A robot's gripper takes a plastic moulding out of its mould with suction cups. This part centres the moulding as the cups draw it in.

- Mounts on a flat plate with four M6 threads on 282 x 202 mm; the screws must stay tight for years.
- Room on the plate: 316 x 250 mm, between screw heads and two bars.
- The moulding's inner side has four pockets, centres on 196 x 96 mm. Their mouths, 50 x 54 mm, lie about 96 mm in front of the plate, and the pockets are at least 20 mm deep.
- It may arrive 2 mm off and still has to slide into place unmarked.
- Side force up to 250 N in all, mouldings at 60 °C.
- Every gram counts against the robot's payload.
- 30 a year, and the pockets differ from one customer's moulding to the next.

The shape changes with every moulding, so a mould for this part would never pay. Sintered PA12 needs no tool, is kind to the moulding's surface and stands 60 °C.

Four pegs rise 80 mm from a 30 mm base. They taper from 78 x 84 mm to 44 x 48, so the tips enter a 50 x 54 mm mouth with 3 mm to spare on each side and centre it about 14 mm further down.

To save weight, the base is an open-backed box with 4 mm walls, and the pegs are hollow with walls of 4 to 5 mm. A 16 mm hole in each tip lets the loose powder out. A ribbed block 26 mm high stands between the pegs.

Nylon creeps under a screw head. Solid corner posts therefore take headed steel sleeves that carry the screws' clamping force straight to the plate, in bores with 0.5 mm of play.

The model, in build123d:

```python
"""Nest: a hollow base, a ribbed middle and four tapered pegs that centre the moulding."""

import itertools
from build123d import *

NEST_L, NEST_W, NEST_H, PEG_AT, PEG_H, NEST_WALL = 310, 230, 30, (98, 48), 80, 4
LIMITER_D, LIMITER_HEAD, LIMITER_HEAD_T, LIMITER_PLAY = 10, 16, 2, 0.5  # headed steel sleeves take the load of the nest's screws
NEST_RIB_W, NEST_RIB_T = 3, 2
X, Y, Z = Vector(1, 0, 0), Vector(0, 1, 0), Vector(0, 0, 1)
CUT = Mode.SUBTRACT


def slab(x0, x1, y0, y1, z0, z1, mode=Mode.ADD):
    with Locations((min(x0, x1), min(y0, y1), min(z0, z1))):
        Box(abs(x1 - x0), abs(y1 - y0), abs(z1 - z0), align=Align.MIN, mode=mode)


def rod(d, starts, way, length, mode=Mode.ADD):
    """Cylinders from one point, or from each of a list of points."""
    with Locations(*[Plane(start, z_dir=way) for start in (starts if isinstance(starts, list) else [starts])]):
        Cylinder(d / 2, length, align=(Align.CENTER, Align.CENTER, Align.MIN), mode=mode)


def outline(*corners):
    """A sketch through corners (u, v) or (u, v, radius)."""
    with BuildSketch() as sketch:
        Polygon(*[corner[:2] for corner in corners], align=None)
        for corner in corners:
            if len(corner) > 2 and corner[2]:
                fillet(sketch.vertices().sort_by_distance((*corner[:2], 0))[0], corner[2])
    return sketch.sketch


def oblong(u0, u1, v0, v1, r=0):
    return outline((u0, v0, r), (u1, v0, r), (u1, v1, r), (u0, v1, r))


def centred(w, h, r=0):
    return oblong(-w / 2, w / 2, -h / 2, h / 2, r)


def prism(axis, sketch, start, end, mode=Mode.ADD):
    """Extrudes a sketch along an axis. Its u, v are y, z along "x"; x, z along "y"; x, y along "z"."""
    plane, way = {"x": (Plane.YZ, X), "y": (Plane.XZ, Y), "z": (Plane.XY, Z)}[axis]
    extrude(Pos(way * min(start, end)) * (plane * sketch), amount=abs(end - start), dir=way, mode=mode)


def grid(xs, ys, zs):
    """Every point that these coordinates give; each is a number or several."""
    return list(itertools.product(*[v if hasattr(v, "__iter__") else [v] for v in (xs, ys, zs)]))


def either(middle, gap):
    return middle - gap / 2, middle + gap / 2


NEST_SCREWS = grid(either(0, NEST_L - 28), either(0, NEST_W - 28), 0)

wall, pegs = NEST_WALL, grid(either(0, 2 * PEG_AT[0]), either(0, 2 * PEG_AT[1]), NEST_H)
with BuildPart() as p:
    prism("z", centred(NEST_L, NEST_W, 8), 0, NEST_H)
    prism("z", centred(NEST_L - 2 * wall, NEST_W - 2 * wall, 4), 0, NEST_H - wall, CUT)
    with Locations(*NEST_SCREWS):
        Box(22, 22, NEST_H, align=(Align.CENTER, Align.CENTER, Align.MIN))
    with Locations(*grid(range(-90, 91, 60), either(0, NEST_W), 0)):
        Box(NEST_RIB_W, 2 * NEST_RIB_T, NEST_H, align=(Align.CENTER, Align.CENTER, Align.MIN))
    with Locations(*grid(either(0, NEST_L), either(0, 76), 0)):
        Box(2 * NEST_RIB_T, NEST_RIB_W, NEST_H, align=(Align.CENTER, Align.CENTER, Align.MIN))
    slab(-58, 58, -92, 92, NEST_H, NEST_H + 26)
    with Locations((0, 0, NEST_H + 13)):
        with GridLocations(37, 45, 3, 4):
            Box(31, 39, 26, mode=CUT)
    peg = loft([centred(78, 84, 14), Pos(0, 0, PEG_H) * centred(44, 48, 12)], mode=Mode.PRIVATE)
    core = loft([Pos(0, 0, -wall) * centred(70, 76, 10), Pos(0, 0, PEG_H - wall) * centred(37, 41, 8)], mode=Mode.PRIVATE)
    with Locations(*pegs):
        add(peg)
        add(core, mode=CUT)
    rod(16, pegs, Z, PEG_H, CUT)
    with Locations(*[(x, y, NEST_H) for x, y, _ in NEST_SCREWS]):
        CounterBoreHole((LIMITER_D + LIMITER_PLAY) / 2, (LIMITER_HEAD + LIMITER_PLAY) / 2, LIMITER_HEAD_T, NEST_H)

result = p.part
```
